A 10 kg battery pack slides lengthwise into a drone's box and must neither sway nor lift in flight. Two guides, one at each top edge of the pack, hold it; 240 are needed a year. Measured from the box's centreline and the inside of its floor, the pack is 190 mm wide, 112 mm high and 241 mm long. The box's side wall has its inner face at 117.5 mm and can be drilled for M4 screws from outside. The box is 251 mm long inside, and above the pack there is room up to 117 mm. Allow for 1 g sideways or upward, 98 N. Crews change packs with wet gloves, and the pack may arrive crooked.

Between pack and wall there are 22.5 mm to bridge, but the forces are small. A 3 mm angle on three short posts does it. I print it in PA12 powder: the number is too low for a mould, and nylon lets the pack slide without scratching.

The angle is 232 mm long and stands 1 mm off the pack at the side and on top. Its lip reaches 11 mm over the pack, and its side comes 19 mm down. The corners of both ends are chamfered by 2 mm, so a crooked pack finds its way in.

The posts are 10 mm square, at the middle and 95 mm either side. Each has a 5 mm hole for a brass M4 insert in its wall end, because screws straight into nylon would wear out. An upward push bends the posts most: 98 N on six of them is 16 N each, 28 mm from the wall, or about 3 MPa with the hole taken off.

The part in CadQuery (millimetres):

```python
"""Battery guide. An angle along each top edge of the pack, which holds it sideways and down as it slides in.
x = 0 is the box's centreline; z = 0 lies 201.5 mm above the inside of its floor."""

import cadquery as cq

INSERT_D = 5
INSERT_L = 6
BOX_W = 238
BOX_BOTTOM = -203
BOX_T = 1.5
BATTERY = (190, 241, 112)
GUIDE_L, GUIDE_T, GUIDE_LAP, GUIDE_PLAY, GUIDE_RIB, GUIDE_YS = 232, 3, (12, 20), 1, 10, (-95, 0, 95)

FLOOR_TOP = BOX_BOTTOM + BOX_T
BATTERY_TOP = FLOOR_TOP + BATTERY[2]
GUIDE_SCREW_Z = BATTERY_TOP + GUIDE_PLAY - GUIDE_LAP[1] + GUIDE_RIB / 2

side, roof = BATTERY[0] / 2 + GUIDE_PLAY, BATTERY_TOP + GUIDE_PLAY
lip, foot, wall = side - GUIDE_LAP[0], roof - GUIDE_LAP[1], BOX_W / 2 - BOX_T

section = [(side, roof), (lip, roof), (lip, roof + GUIDE_T), (side + GUIDE_T, roof + GUIDE_T), (side + GUIDE_T, foot), (side, foot)]
guide = (
    cq.Workplane("XZ")
    .polyline(section)
    .close()
    .extrude(GUIDE_L / 2, both=True)
    .edges("<Y or >Y")
    .filter(lambda e: abs(e.Center().x - side) < 0.1 or abs(e.Center().z - roof) < 0.1)
    .chamfer(2)  # lead-ins
)

ribs = (
    cq.Workplane("XY")
    .pushPoints([((side + wall + 1) / 2, y, GUIDE_SCREW_Z) for y in GUIDE_YS])
    .box(wall - side - 1, GUIDE_RIB, GUIDE_RIB)
)
guide = guide.union(ribs)

guide = (
    guide.copyWorkplane(cq.Workplane("YZ", origin=(wall, 0, 0)))
    .pushPoints([(y, GUIDE_SCREW_Z) for y in GUIDE_YS])
    .hole(INSERT_D, INSERT_L + 3)
)

result = guide
```
